A flat conveyor belt, 108 mm wide and 1.5 mm thick, needs a free-running roller at its far end. The roller must keep the belt centred, as there are no side guides.

Datum is the belt's middle on the roller's axis. The belt's underside has to leave the roller 13 mm above the axis, level with the bed. The roller turns on a fixed shaft, 10 mm thick, with shoulders at 69 mm either side; beyond them the shaft is 8 mm and carries bearings of 8 x 16 x 5 mm against the shoulders. End plates stand at 75 mm either side and must not be touched.

The belt moves at 144 mm/s and can pull with 110 N when the motor stalls. Dry workshop; 30 a year.

Centring the belt is the main task, so the roller is crowned. It is 26 mm across over the middle 60 mm, which gives the 13 mm height, and tapers to 25.6 mm at the ends.

It is turned from 6061 tube and anodised. Each end gets its taper and its bearing seat in one chucking, so the two run true to each other. The seats are 15.99 mm for a light press on the 16 mm outer rings, 5 mm deep, with a lead-in chamfer.

The 13 mm bore clears the fixed shaft by 1.5 mm all round. At 148 mm long, the roller ends flush with the bearings and 1 mm from each end plate. Stress doesn't decide the wall. To pull with 110 N, the belt needs about 180 N in its tight run, at a friction of 0.3 over half a turn of the drive roller. Both runs at this roller then carry 180 N, and bend the tube with about 8 N m, or 5 MPa.

The part in CadQuery (millimetres):

```python
"""Idler roller."""

import cadquery as cq

LEAD_IN = 0.4
PROFILE = 20
HALF = PROFILE / 2
RAIL_Y = 65
RAIL_OUT = RAIL_Y + HALF
ROLLER_D = 26
ROLLER_END = RAIL_OUT - 1
SMALL_BEARING = (8, 10.6, 16)
BEARING_W = 5
SMALL_SEAT = SMALL_BEARING[2] - 0.01
CROWN, CROWN_FROM, IDLER_BORE = 0.4, 30, 13
IDLER_ROLLER = [(ROLLER_D - CROWN - 1, -ROLLER_END), (ROLLER_D - CROWN, 0.5 - ROLLER_END), (ROLLER_D, -CROWN_FROM),
                (ROLLER_D, CROWN_FROM), (ROLLER_D - CROWN, ROLLER_END - 0.5), (ROLLER_D - CROWN - 1, ROLLER_END)]


def turned(outline):
    """A solid about z from (diameter, z) corners."""
    points = [(0, outline[0][1]), *[(d / 2, z) for d, z in outline], (0, outline[-1][1])]
    return cq.Workplane("XZ").polyline(points).close().revolve(360, (0, 0), (0, 1))


roller = (
    turned(IDLER_ROLLER)
    .faces(">Z").workplane().cboreHole(IDLER_BORE, SMALL_SEAT, BEARING_W)
    .faces("<Z").workplane().hole(SMALL_SEAT, BEARING_W)
    .faces("<Z or >Z").edges(cq.selectors.RadiusNthSelector(0)).chamfer(LEAD_IN)
)

result = roller
```
